- The fixed, sliding-surface half of a sprung wheel fork's leg. Two stand side by side at each wheel.
- Datum: the crown's underside, z up. The tube is pressed into a 27.89 mm bore there and meets a roof at z = 29.
- A plastic bush in the moving leg grips it from z = −161 to −74 at rest, and an oil seal sits right above the bush. The leg travels 60 mm up and 18 down.
- The leg's floor is at z = −292 at rest. At full bump a 4 mm rubber ring and the 3 mm flange of an end plug lie between floor and tube.
- Inside: a 23 mm spring, a damper piston of 23.7 mm that slides in the bore, and oil. A cap above and the plug below both have M25 × 1 threads.
- Load per wheel: 590 N sideways at the ground, 487 mm down, and 736 N upward, 75 mm outboard.
- Grit, rain. 720 a year.

At the crown the two forces bend the pair by 590 × 0.487 + 736 × 0.075 = 342 Nm, or 171 Nm for each tube. With 27.94 mm outside and a 24 mm bore the modulus is 975 mm³, so the stress is 175 MPa. Drawn 42CrMo4 tube takes that easily and leaves the spring half a millimetre all round.

The stops set the length. At full bump the leg's floor rises to z = −232. With ring and flange above it, the tube ends at −225, and with the 29 mm in the crown it is 254 mm long. At full droop it still passes right through the bush.

Both ends are tapped M25 × 1, 11 mm deep, which leaves a 1.5 mm wall. The upper thread ends inside the crown, above the most heavily bent section. The outside is ground centreless, for the press fit as well as the seal, then hard-chromed by 20 µm against grit. Half-millimetre chamfers lead it past the seal.

The part in build123d (millimetres):

```python
"""Fork tube. z = 0 is its lower end, 225 below the crown's underside; z is up."""

from build123d import *

TUBE_D, TUBE_BORE, TUBE_LENGTH, TUBE_THREAD = 27.94, 24, 254, 25  # M25 x 1 in both ends
THREAD_DEPTH = 11


def half_section(*corners):
    """Half section of a turned piece about z. A corner is (diameter, z), or (diameter, z, chamfer)."""
    points = [Vector(d / 2, z) for d, z, *_ in corners]
    outline = []
    for k, (point, corner) in enumerate(zip(points, corners)):
        if len(corner) == 2:
            outline.append(point)
        else:
            outline += [point + (other - point).normalized() * corner[2] for other in (points[k - 1], points[(k + 1) % len(points)])]
    with BuildSketch(Plane.XZ) as sketch:
        with BuildLine():
            Polyline(*outline, close=True)
        make_face()
    return sketch.sketch


with BuildPart() as tube:
    revolve(half_section((TUBE_THREAD, 0), (TUBE_D, 0, 0.5), (TUBE_D, TUBE_LENGTH, 0.5), (TUBE_THREAD, TUBE_LENGTH), (TUBE_THREAD, TUBE_LENGTH - THREAD_DEPTH),
                         (TUBE_BORE, TUBE_LENGTH - THREAD_DEPTH), (TUBE_BORE, THREAD_DEPTH), (TUBE_THREAD, THREAD_DEPTH)), Axis.Z)

result = tube.part
```
